- Job: the fixed body of a hollow servo actuator that turns a robot's upper body on its iron pedestal. It carries motor, shaft bearings and gear.
- Datum: the gear's rear face, square to the axis; depths run down from it.
- Gear: 190 mm across, eighteen M6 screws on a 180 mm circle, recess 160 mm across and 1.9 deep, and an open middle 112 mm across. A 6.2 mm hole for a clocking pin lies on the screws' circle, at 180 degrees. Its grease must stay in.
- Pedestal: seat 12 mm down, bore 130 mm, threads for the same M6 screws and a hole for the same pin.
- Stator: 115 mm across, 25 long, with a keyway 4.1 wide and 1.2 deep along its outside, its front 15.5 mm down; windings stand out 6.5 mm at each end. It must not turn.
- Shaft: 45 mm, in two 45 x 58 x 7 bearings, preloaded by a wave washer, with a 7 mm oil seal between them.
- The rotor's magnet ring, 72 mm across inside, turns from 15.5 mm down; the carrier within it turns from 19 mm down.
- Brake: enters the 115 mm bore from behind; its flange seats 63.5 mm down, on three M2.5 screws at radius 61.25, at 45, 180 and 305 degrees seen from below.
- Peak output torque 823 N m; 300 a year.

Everything here shares one axis, so I turn the frame from aluminium 6061-T6, which also leads the stator's heat into the pedestal.

A 12 mm flange is clamped between gear and pedestal. At peak, each screw's share is 823 / 0.09 / 18 = 508 N, carried by friction; a reamed 6 mm hole between two screws takes a clocking pin. A 159.96 mm spigot centres the gear, with an O-ring groove just outside it.

A 9.5 mm partition carries the bearing hub, 66 mm outside, which reaches into the magnet ring with 3 mm to spare all round. Two snap-ring grooves in its bore make the shoulders for bearings and seal, so the bore runs straight through at one diameter. The hub ends 18.3 mm down, 0.7 clear of the rotor's carrier; its front stands 8.2 mm up in the gear's open middle.

Behind the partition, a room for the windings ends in a 1.5 mm step that stops the stator. A radial M4 screw keeps the stator from turning. The wall round it is 7.4 mm, enough for the three M2.5 threads in its end.

The part in CadQuery (millimetres):

```python
"""Waist frame."""

import math
import cadquery as cq

FIT, WIDE_FIT = 0.04, 0.15  # play on the diameter: a pilot in a bored seat, and in a milled one (over 100)
BEARING_PLAY = 0.022
O_RING_GROOVE = (0.3, 2, 1.15)
STATOR_SCREW = (4, 5)
SNAP_THICK, SNAP_SLOT, SNAP_DEEP = 1.5, 1.6, 0.6  # SB series; one on each side of the oil seal, as shoulders for the bearings
WASHER_FITTED = 1  # it preloads the two bearings against each other
SEAL_ROOM, HUB_EDGE = 0.5, 0.5  # end play of the oil seal between the snap rings; the hub's length past each bearing
LEAD_IN = 0.5
SPIGOT = 1.5
BRAKE_FLANGE = 2.5
CAP_PILOT = 2
PIN_ANGLE = 180

pcd, count, out_d = 180, 18, 156
motor, stack, ends = 115, 25, 6.5
bearing, seal, hub = (58, 7), 7, 66
body, rim, flange, partition, brake = 130, 196, 12, 8, 20
gear_clearance, pin_d = 6.6, 6
cap_screw, cap_pitch, cap_drill, cap_depth = 2.5, 0.45, 2.05, 8

stack_z = -partition - 1 - ends  # front of the stator's stack
hub_z = stack_z - 2.8
brake_z = stack_z - stack - ends - 1
core_z = brake_z - brake  # rear of the brake's field core
frame_z = core_z + CAP_PILOT + BRAKE_FLANGE
bearing_z = hub_z + HUB_EDGE  # from here: bearing, wave washer, snap ring, oil seal, snap ring, bearing
seal_z = bearing_z + bearing[1] + WASHER_FITTED + SNAP_THICK
ring_z = seal_z + seal + SEAL_ROOM
shoulder_z = ring_z + SNAP_THICK + bearing[1]
front = shoulder_z + HUB_EDGE


def polar(radius, angle):
    return radius * math.cos(math.radians(angle)), radius * math.sin(math.radians(angle))


def broken(points):
    """A lathe contour of (radius, z); a corner with a third number is chamfered by it."""
    out = []
    for i, p in enumerate(points):
        if len(p) == 2:
            out.append(p)
            continue
        for q in (points[i - 1], points[(i + 1) % len(points)]):
            share = p[2] / math.dist(p[:2], q[:2])
            out.append((p[0] + (q[0] - p[0]) * share, p[1] + (q[1] - p[1]) * share))
    return out


def turned(contour):
    """A piece that is one revolved contour."""
    return cq.Workplane("XZ").polyline(broken(contour)).close().revolve(360, (0, 0, 0), (0, 1, 0))


seat_r = (bearing[0] + BEARING_PLAY) / 2
snap_r = bearing[0] / 2 + SNAP_DEEP
body_r = (body - WIDE_FIT) / 2
rim_r = (rim - FIT) / 2
spigot_r = (out_d + 4 - FIT) / 2
stator_r, hub_r = motor / 2, hub / 2
off, wide, deep = O_RING_GROOVE

frame = turned([
    (stator_r, frame_z, LEAD_IN), (body_r, frame_z, LEAD_IN),
    (body_r, -flange), (rim_r, -flange, 0.3), (rim_r, 0, 0.3),
    # O-ring groove
    (spigot_r + off + wide, 0), (spigot_r + off + wide, -deep),
    (spigot_r + off, -deep), (spigot_r + off, 0),
    (spigot_r, 0), (spigot_r, SPIGOT, 0.2), (hub_r, SPIGOT),
    (hub_r, front, LEAD_IN), (seat_r, front, LEAD_IN),
    # the two snap rings' grooves
    (seat_r, ring_z + SNAP_SLOT), (snap_r, ring_z + SNAP_SLOT), (snap_r, ring_z), (seat_r, ring_z),
    (seat_r, seal_z), (snap_r, seal_z), (snap_r, seal_z - SNAP_SLOT), (seat_r, seal_z - SNAP_SLOT),
    (seat_r, hub_z, LEAD_IN),
    # room for the windings
    (hub_r, hub_z), (hub_r, -partition), (stator_r - 1.5, -partition),
    (stator_r - 1.5, stack_z), (stator_r, stack_z),
])

# gear screws
frame = frame.cut(
    cq.Workplane("XY").polarArray(pcd / 2, 180 / count, 360, count).circle(gear_clearance / 2).extrude(-flange)
)

# The pin through the frame's flange, which clocks the actuator on the pedestal and the gear on the frame.
frame = frame.cut(
    cq.Workplane("XY").pushPoints([polar(pcd / 2, PIN_ANGLE)]).circle(pin_d / 2).extrude(-flange)
)

# cap screws: they are unevenly spaced, so that brake and cap go on one way only
drilled = cap_depth + 2 * cap_pitch
point = cap_drill / 2 / math.tan(math.radians(70))
cap_hole = turned([
    (0, 0), (cap_screw / 2, 0), (cap_screw / 2, cap_depth),
    (cap_drill / 2, cap_depth), (cap_drill / 2, drilled), (0, drilled + point),
])
for angle in (-45, 180, -305):
    frame = frame.cut(cap_hole.translate((*polar((body + motor) / 4, angle), frame_z)))

# stator screw
frame = frame.cut(
    cq.Workplane("YZ", origin=(body / 2, 0, stack_z - stack / 2))
    .circle(STATOR_SCREW[0] / 2)
    .extrude(-((body - motor) / 2 + 0.5))
)

result = frame
```
